Needed: six small hubs a year, each to fix a plastic gear to a gearmotor's shaft in a fighting robot's wheel drive.

All distances run outward from the gearmotor's mounting face.

- The shaft is 4 mm in diameter and 27 mm long, with a flat 1.5 mm from its axis that begins at 3 mm.
- The gear lies from 3.9 to 12.1 mm. Its bore is 7.92 mm with a lead-in on the outer side, and its material is too soft to hold a screw thread.
- Beyond the gear, two tyres turn 11.5 mm from the shaft's axis. The side facing the robot's rear is open to a key.
- Torque reaches 0.22 N m and reverses often; the robot is also dropped and struck.
- The gear must come off with its hub for repair.

The hub has two grips to make: a permanent one on the plastic and a removable one on the shaft. I turn it from 7075 bar, which holds a small thread well.

The inner 8.2 mm is an 8 mm knurl, as long as the gear is wide. Pressed into 7.92 mm, it spreads the torque: 0.22 / 0.004 = 55 N over some 200 mm², about 0.3 MPa on the plastic. A 0.5 mm chamfer starts it straight.

Outside the gear is a collar, 12 mm across and 5.4 mm long, which stops the knurl at its depth and carries one M3 grub screw on the shaft's flat. Its wall is 4 mm, so 3.5 mm of the 4 mm screw stays in the thread when its tip is on the flat. It goes in with medium-strength thread locker: reversing torque and blows would work a dry screw loose, and a key can still undo it for repair. At 6 mm radius the collar stays well clear of the tyres. The bore is reamed to 4 mm so that the gear runs true.

The model, in OpenSCAD:

```openscad
// Pinion hub. Z runs outward from the knurl's inner end, which sits 3.9 mm from the gearmotor's mounting face.

$fn = 96;

EDGE = 0.2;
PINION_W = 8.2;
KNURL_D = 8;
COLLAR_D = 12;
COLLAR_H = 5.4;
HUB_REAM = 4;
GRUB = 3;

r = HUB_REAM / 2;
R = KNURL_D / 2;
collar = COLLAR_D / 2;
top = PINION_W + COLLAR_H;

module hub() {
    difference() {
        rotate_extrude()
            polygon([
                [r, 0],
                [R - 0.5, 0],
                [R, 0.5],
                [R, PINION_W],
                [collar, PINION_W],
                [collar, top - EDGE],
                [collar - EDGE, top],
                [r, top]
            ]);
        translate([0, 0, PINION_W + COLLAR_H / 2])
            rotate([90, 0, 90])
                cylinder(d = GRUB, h = COLLAR_D);
    }
}

hub();
```
